Heat from a 205 W server processor enters this plate through a lid 50 × 68 mm and has to spread into fins soldered on its other side. From the lid's centre, with y along the air and the 68 mm side, two sprung nuts press on the plate at (±36, 0) with 430 N each, and two unsprung nuts pass at (36, -46.5) and (-36, 46.5); all have 6 mm shanks. Two plastic hooks, 4 mm wide and made to suit the plate's thickness, snap through at the other two corners, (-36, -46.5) and (36, 46.5); duct walls stand 88.5 mm apart, and 60,000 plates are needed a year at a price that rules out vapour chambers.

Spreading heat sideways is the task, so the plate is copper, which conducts nearly twice as well as aluminium. It measures 88 × 108 mm, which fills the duct's width and leaves metal round the corner holes.

The thickness is 4 mm. Each spring presses 11 mm outside the lid's edge, so the bending stress is 430 × 11/(108 × 4²/6) = 16 MPa, which copper strip bears. The same moment bows the plate across the lid's 50 mm by 430 × 11 × 50²/(8 × 117,000 × 108 × 4³/12) = 0.02 mm, so it stands off most in the middle. Thermal grease must fill that gap; at 4 W/mK it costs about 205 × 0.00002/(4 × 0.0034) = 0.3 K. Straight through the copper over the lid's area, 205 W costs only about 0.6 K.

Four 6.3 mm holes clear the nut shanks, and two 6 mm square holes take the hooks. Every hole keeps more than 4 mm of metal to the edge, one thickness, so the plate can be pierced and blanked from strip. The face on the processor is then ground flat, and the whole is nickel plated.

The part in FreeCAD (millimetres):

```python
"""Sink base."""

import FreeCAD as App
import Part
from FreeCAD import Vector

SINK_W = 88
SINK_L = 108
SINK_T = 4
LOAD_NUTS, CORNER_NUTS, CORNER_CLIPS = [(-36, 0), (36, 0)], [(36, -46.5), (-36, 46.5)], [(-36, -46.5), (36, 46.5)]
NUTS = LOAD_NUTS + CORNER_NUTS  # only the middle two are sprung, so that the load lies on the centre line
CARRIER_HOLE = 6


def rounded_plate(x, y, width, length, radius):
    plate = Part.makeBox(width, length, SINK_T, Vector(x - width / 2, y - length / 2, 0))
    upright = [e for e in plate.Edges if abs(e.Vertexes[0].Z - e.Vertexes[1].Z) > SINK_T / 2]
    return plate.makeFillet(radius, upright)


clips = [rounded_plate(x, y, CARRIER_HOLE, CARRIER_HOLE, 1) for x, y in CORNER_CLIPS]
nuts = [Part.makeCylinder(6.3 / 2, SINK_T, Vector(x, y, 0)) for x, y in NUTS]

result = rounded_plate(0, 0, SINK_W, SINK_L, 2).cut(nuts + clips)
Part.show(result)
```
